Two 1 mm plastic skins meet at x = 0 in the nose of a survey drone, and this part ties them together from inside, from a bulkhead whose front face is at y = 323 mm, round the nose, and back up to a hatch frame that begins at z = 252. It also holds a 4 mm pitot tube, level and pointing forward at x = 0, z = 244, with its tip at y = 458, which leaves through a slot in the skins, 10 mm wide and 30 long in plan, centred at y = 396. The skins' inner surface is given, their sawn edges may carry a burr, and the loads are air pressure and knocks in handling; 120 are made a year.

The part must follow a doubly curved surface and aim a tube, so I sinter both jobs as one piece in PA12. The strip is 14 mm wide, 7 on each skin, and 1 mm thick, with 0.15 mm left for adhesive. A groove 3 mm wide and 0.2 deep runs under the seam, so a burr cannot hold the skins off. At y = 452 a 1.5 mm web joins the lower and upper runs.

The tube sits in a tapered bush, 32 mm long and 9 to 6 mm across, with a 4.1 mm bore. That is eight tube diameters of guidance, enough to keep it straight while the adhesive sets. Round the bush the strip rises to the outer surface and fills the slot with 0.15 mm to spare all round, so only this patch and the front of the bush, which stands out of it, need paint.

CAD program (FreeCAD, mm):

```python
"""Nose strip. Runs round the nose from the bulkhead to the hatch, and carries the pitot tube's bush."""

import math

import FreeCAD as App
import Part
from FreeCAD import Vector

TAIL_END = -818
HULL = [
    (TAIL_END, 20, 166, 206, 186, 2, 2, 0),
    (-780, 21.5, 166, 206.5, 186, 2, 2.1, 0),
    (-720, 23.5, 166, 207.5, 186, 2, 2.2, 0),
    (-620, 28, 166, 212, 186, 2.1, 2.4, 0),
    (-500, 36, 166, 222.5, 187, 2.2, 2.7, 0),
    (-380, 48, 165.5, 242.5, 188, 2.3, 3, 0),
    (-260, 64.5, 165, 271, 189, 2.4, 3.3, 0),
    (-140, 83, 165, 302, 191, 2.4, 3.7, 0),
    (-40, 95, 165, 323, 192, 2.4, 4, 0),
    (50, 101, 166, 331, 193, 2.4, 4, 0),
    (135, 101, 168, 326, 194, 2.4, 3.8, 0),
    (175, 99, 169.5, 319.5, 194, 2.4, 3.6, 9),
    (230, 93.5, 171.5, 307, 194, 2.3, 3.2, 10),
    (310, 78, 175, 281, 194, 2.3, 2.7, 7),
    (380, 56, 179, 252.5, 195, 2.1, 2.3, 3),
    (430, 33, 183, 227.5, 195, 2, 2.1, 1),
    (460, 16, 187, 210, 195, 2, 2, 0),
    (472, 8, 190, 201.5, 195, 2, 2, 0),
    (477, 2.5, 193, 197, 195, 2, 2, 0),
]
DRAFT = math.tan(math.radians(1.2))  # back and belly fall away from the seam between the shells
CHINE_FLARE = 0.04  # share of the width by which the chine stands out from the domed back
SHELL_T = 1
GLUE = 0.15
BOND = SHELL_T + GLUE  # depth of the covers' ledges, and of the face of all that is bonded inside the shells, with an adhesive that fills 0.5
LEDGE = BOND + SHELL_T
STRIP = 7  # how far a seam strip laps each shell
FRAME_LAP = 5
PLY = 3
NOSE_BULKHEAD = 320
HATCH = [(-46, 257), (440, 257), (440, 380), (-46, 380)]  # covers in the side view: y, z
PITOT_Z = 244
PITOT_D = 4
PITOT_BUSH, NOSE_WEB, SEAM_RELIEF = (378, 410), (452, 453.5), (3, 0.2)
FAR = 1500


def bisect(values, x):
    """How many of the rising values are no greater than x."""
    return sum(v <= x for v in values)


def accumulate(steps):
    """The running total of the steps, from 0."""
    out = [0]
    for step in steps:
        out.append(out[-1] + step)
    return out


def fair(rows, count, spread=4):
    """Rows at even steps, on curves that pass through the given ones and never overshoot them."""
    steps = [math.hypot(b[0] - a[0], max(abs(v - u) for u, v in zip(a[1:spread], b[1:spread]))) for a, b in zip(rows, rows[1:])]
    rates = [[(v - u) / h for u, v in zip(a, b)] for a, b, h in zip(rows, rows[1:], steps)]
    slopes = [rates[0], *([2 * p * q / (p + q) if p * q > 0 else 0 for p, q in zip(a, b)] for a, b in zip(rates, rates[1:])), rates[-1]]
    starts, out = accumulate(steps), []
    for i in range(count):
        s = i * starts[-1] / (count - 1)
        k = min(bisect(starts, s) - 1, len(steps) - 1)
        t, h = (s - starts[k]) / steps[k], steps[k]
        out.append(tuple((1 + 2 * t) * (1 - t) ** 2 * a + t * (1 - t) ** 2 * h * p + t * t * (3 - 2 * t) * b + t * t * (t - 1) * h * q
                         for a, b, p, q in zip(rows[k], rows[k + 1], slopes[k], slopes[k + 1])))
    return out


def row_at(rows, station):
    """The row at any station, on the straight line between its neighbours."""
    k = min(max(bisect([row[0] for row in rows], station), 1), len(rows) - 1)
    t = (station - rows[k - 1][0]) / (rows[k][0] - rows[k - 1][0])
    return tuple(a + (b - a) * t for a, b in zip(rows[k - 1], rows[k]))


def inset_rows(rows, wall):
    """The rows of a rounded body, moved in by a wall that is measured square to its skin."""
    out = []
    for k, row in enumerate(rows):
        a, b = rows[max(k - 1, 0)], rows[min(k + 1, len(rows) - 1)]
        width, low, high = (wall * math.hypot(1, (b[i] - a[i]) / (b[0] - a[0])) for i in (1, 2, 3))
        out.append((row[0], row[1] - width, row[2] + low, row[3] - high, *row[4:]))
    return [row for row in out if min(row[1], row[4] - row[2], row[3] - row[4]) > 1]


def half_section(row, count):
    """Points (x, z) at even steps down the right side of a rounded body, from its back to its belly."""
    _, half, low, high, mid, n_above, n_below, swell = row
    fine, lean = [], half * DRAFT
    for k in range(401):
        across, up = math.sin(k * math.pi / 400), math.cos(k * math.pi / 400)
        n = n_above if up > 0 else n_below
        x, h = abs(across) ** (2 / n), abs(up) ** (2 / n)
        if up > 0:
            flare = CHINE_FLARE * min((half - 19) / 30, 1) if half > 19 else 0
            fine.append((half * x * (1 - flare + flare * math.exp(-(h / 0.22) ** 2)), mid + (high - mid - lean * x) * h))
        else:
            fine.append((half * x, mid - (mid - low - lean * x) * h - swell * max(1 - (x / 0.85) ** 2, 0) ** 2))
    run = accumulate(map(math.dist, fine, fine[1:]))
    spots = [(bisect(run, s := run[-1] * k / count) - 1, s) for k in range(1, count)]
    inner = [tuple(a + (b - a) * (s - run[i]) / (run[i + 1] - run[i]) for a, b in zip(fine[i], fine[i + 1])) for i, s in spots]
    return [(0, fine[0][1]), *inner, (0, fine[-1][1])]


def spline(points, first, last):
    """A smooth cubic edge that passes the points at parameters 0, 1, 2..., with the given derivatives at its ends."""
    spans = len(points) - 1
    poles = [points[0], points[0] + first * (1 / 3), *points[1:-1], points[-1] - last * (1 / 3), points[-1]]
    # each point is a weighted mean of three poles; the sweeps settle quickly
    for _ in range(40):
        for k in range(1, spans):
            before = 1 / 4 if k == 1 else 1 / 6
            after = 1 / 4 if k == spans - 1 else 1 / 6
            poles[k + 1] = (points[k] - poles[k] * before - poles[k + 2] * after) * (1 / (1 - before - after))
    curve = Part.BSplineCurve()
    curve.buildFromPolesMultsKnots(poles, [4] + [1] * (spans - 1) + [4], [float(k) for k in range(spans + 1)], False, 3)
    return curve.toShape()


def rounded_body(rows, count):
    """A smooth solid along y through the rows, the same left and right."""
    wires = []
    for row in rows:
        points = half_section(row, count)
        step = math.dist(points[0], points[1])
        wires.append(Part.Wire([spline([Vector(side * x, row[0], z) for x, z in points],
                                       Vector(side, 0, -DRAFT) * step, Vector(-side, 0, -DRAFT) * step) for side in (1, -1)]))
    return Part.makeLoft(wires, True, False, False, 8)


def hull(depth=0.0):
    """The fuselage's body, or all that lies deeper than depth under its skin."""
    rows = [*fair(HULL, 56)[:-1], row_at(fair(HULL, 300), HULL[-1][0] - max(depth, 2 * depth - SHELL_T))]
    return rounded_body(inset_rows(rows, depth), 18)


def block(x=(-FAR, FAR), y=(-FAR, FAR), z=(-FAR, FAR)):
    return Part.makeBox(x[1] - x[0], y[1] - y[0], z[1] - z[0], Vector(x[0], y[0], z[0]))


def slot(x, y, z, width, length, height):
    """An upright block with round ends, long in y, centred on x and y."""
    r = width / 2
    low, high = y - length / 2 + r, y + length / 2 - r
    a, b = Vector(x + r, low, z), Vector(x + r, high, z)
    c, d = Vector(x - r, high, z), Vector(x - r, low, z)
    outline = Part.Wire([
        Part.LineSegment(a, b).toShape(),
        Part.Arc(b, Vector(x, high + r, z), c).toShape(),
        Part.LineSegment(c, d).toShape(),
        Part.Arc(d, Vector(x, low - r, z), a).toShape(),
    ])
    return Part.Face(outline).extrude(Vector(0, 0, height))


def burr_room(y):
    """A shallow groove along the seam, for the burr of the shells' sawn edges."""
    width, depth = SEAM_RELIEF
    return block((-width / 2, width / 2), y, (150, 270)).cut(hull(BOND + depth))


def seam_strip(y, z):
    """Both shells lap onto these strips, which butt against the bulkheads and so place them."""
    return block((-STRIP, STRIP), y, z)


start, end = PITOT_BUSH
along = Vector(0, 1, 0)
strip = seam_strip((NOSE_BULKHEAD + PLY + GLUE, NOSE_WEB[1]), (150, HATCH[0][1] - FRAME_LAP - GLUE)).common(hull(BOND))
strip = strip.cut(burr_room((NOSE_BULKHEAD, NOSE_WEB[1] + 1)))
pitot_bush = slot(0, end - 14, 225, 10 - 2 * GLUE, 30 - 2 * GLUE, 40)
strip = strip.fuse(pitot_bush.common(hull())).removeSplitter()
strip = strip.cut(hull(LEDGE).common(block(y=(0, NOSE_WEB[0]))))
strip = strip.fuse(Part.makeCone(4.5, 3, end - start, Vector(0, start, PITOT_Z), along)).removeSplitter()
strip = strip.cut(Part.makeCylinder((PITOT_D + 0.1) / 2, end - start + 11, Vector(0, start - 1, PITOT_Z), along))

result = strip.removeSplitter()
Part.show(result)
```
